We need the piece that closes the nose of a small quadcopter between its two shells, holds two headlamps and lets in cooling air (15 mm² open at least). Millimetres; x from the centre plane, nose toward −y, z from crown to belly.

- Opening: z 12.4 to 19.0. The shells' outside runs through (0, −42.6), (±9.8, −42.0) and (±17.0, −33.6). At y −33.6 the opening ends: there the side walls of the shell with the z 12.4 edge begin, 1.1 mm thick.
- Inner faces of the shells' rims at the middle: y −41.4 beside the z 12.4 edge; y −40.5 beside the z 19.0 edge, with a ceiling at z 19.8.
- Lamps: 3.0 body, 3.8 flange, axes along y at x ±13.0, z 15.65. The flange's front face is at y −33.0 and the dome ends at −37.3.
- A circuit board, 19.8 wide, reaches y −38.5 at z 12.4 to 13.2.

The panel is set in place before the second shell closes, and should need no screws. Loads are finger pressure only. 200,000 a year.

The shells already surround this piece, so they can hold it. I give it two lips, 8 mm wide and 1 mm thick, that stand 0.73 mm past its edges behind the shells' rims. Closing the shells traps it: the lips keep it from coming out, and its two ends meet the ends of the side walls when a finger pushes it in.

It is moulded in ABS and drawn along the craft, so the lamp bores and air slots come straight out of the tool. The body is 6.54 mm high, 0.03 mm clear at each edge, and follows the shells' outline.

Each lamp pushes in from behind through a 3.1 mm bore until its flange meets a 1.2 mm wall, where it is glued. In front of that wall an oval recess opens outward, so the dome stays behind the panel's face. The holders start at x 10.1, just outside the circuit board.

Fifteen slots of 1.9 × 0.75 mm give 21 mm² for air. They sit in a shallow recess whose floor is still about 1.25 mm thick at the middle.

CAD program (FreeCAD, mm):

```python
"""Nose panel."""

import FreeCAD as App
import Part
from FreeCAD import Vector
import math

SIDES = (1, -1)  # right, left
WALL = 1.1
DRAFT = 0.8
PLAY = 0.1
NOSE_SEAM = 19.0
NOSE_SILL = 12.4
NOSE_DECK = 20.9
PANEL_END = -33.6
NOSE_PLAN = [(0, -42.6), (9.8, -42.0), (17.0, PANEL_END)]
MESH = [(8.7, 17.6), (6.9, 13.2)]  # half width and height of the mesh's two edges
MESH_ROWS = [(17.0, 6), (15.4, 5), (13.8, 4)]
MESH_PITCH, MESH_SLOT = 2.9, (1.9, 0.75)
EYE_X, EYE_Z, EYE_D, EYE_FLOOR, LED_SEAT = 13.0, 15.65, 4.0, -34.2, -33.0
EYE_FLARE = 0.5
LED_D = 3.0


def polygon(points, z):
    points = [Vector(x, y, z) for x, y in points]
    return Part.makePolygon(points + points[:1])


def whole(half):
    """A symmetric outline from its right half, front to rear."""
    return [*half, *[(-x, y) for x, y in reversed(half) if x]]


def handed(points, side):
    return [(side * x, y) for x, y in points][::side]


def oblong(xs, ys):
    (x0, x1), (y0, y1) = sorted(xs), sorted(ys)
    return [(x0, y0), (x1, y0), (x1, y1), (x0, y1)]


def about(centre, size):
    return (centre - size / 2, centre + size / 2)


def lean(height, draft=DRAFT):
    return abs(height) * math.tan(math.radians(draft))


def prism(points, z0, z1):
    """An outline on z0, drawn to z1."""
    return Part.Face(polygon(points, z0)).extrude(Vector(0, 0, z1 - z0))


def block(xs, ys, zs):
    (x0, x1), (y0, y1), (z0, z1) = sorted(xs), sorted(ys), sorted(zs)
    return Part.makeBox(x1 - x0, y1 - y0, z1 - z0, Vector(x0, y0, z0))


FORWARD = App.Placement(Vector(0, 0, 0), App.Rotation(Vector(1, 0, 0), 90)).toMatrix()  # sketches in x and z; heights count toward the nose
PANEL_Z = (NOSE_SILL + 0.03, NOSE_SEAM - 0.03)
PANEL_BACK = [(0, -40.7), (9.0, -40.6), (15.3, PANEL_END - 0.03)]
PANEL_LIP_W = 8
PANEL_LIPS = (((PANEL_Z[1] - 1, NOSE_DECK - WALL - PLAY), -40.2), ((PANEL_Z[0] + 1, NOSE_SILL - 0.7), -41.05))  # heights, front face

face = [*NOSE_PLAN[:2], (NOSE_PLAN[2][0] - 0.05, PANEL_END - 0.03)]
outline = whole([*face, *PANEL_BACK[::-1]])

# lamp holder
grow = 2 * lean(43 + LED_SEAT)
keep = Part.makeLoft([
    polygon(oblong(about(0, 40), about(EYE_Z, 6.3)), -LED_SEAT),
    polygon(oblong(about(0, 40 + grow), about(EYE_Z, 6.3 + grow)), 43),
], True, True).transformed(FORWARD)
parts = []
for side in SIDES:
    holder = prism(handed([(10.1, -40.4), (15.48, -34.4), (15.45, LED_SEAT), (10.25, LED_SEAT)], side), *PANEL_Z)
    parts.append(holder.common(keep))

for zs, y in PANEL_LIPS:  # behind the rims of both shells
    parts.append(block(about(0, PANEL_LIP_W), (-41.5, y + 1), (zs[0], PANEL_Z[zs[1] > zs[0]])))
    parts.append(block(about(0, PANEL_LIP_W), (y, y + 1), zs))
panel = prism(outline, *PANEL_Z).multiFuse(parts).removeSplitter()

for side in SIDES:
    eyes = [(-EYE_FLOOR, 0, EYE_D / 2 - 0.1), (1.3 - EYE_FLOOR, EYE_FLARE, EYE_D / 2), (43, EYE_FLARE, EYE_D / 2 + 0.1)]
    rings = [
        Part.Wire(Part.Ellipse(Vector(side * (EYE_X + flare), EYE_Z, y), r + flare, r).toShape())
        for y, flare, r in eyes
    ]
    panel = panel.cut(Part.makeLoft(rings, True, True).transformed(FORWARD))
    panel = panel.cut(Part.makeCylinder(
        (LED_D + PLAY) / 2, 43 + LED_SEAT + 0.1, Vector(side * EYE_X, LED_SEAT + 0.1, EYE_Z), Vector(0, -1, 0)
    ))

panel = panel.cut(prism(whole(MESH[::-1]), 41.95, 43).transformed(FORWARD))
slots = []
for z, count in MESH_ROWS:
    for i in range(count):
        x = (i - (count - 1) / 2) * MESH_PITCH
        slots.append(block(about(x, MESH_SLOT[0]), about(-41.4, 2.4), about(z, MESH_SLOT[1])))
panel = panel.cut(slots)

result = panel
Part.show(result)
```
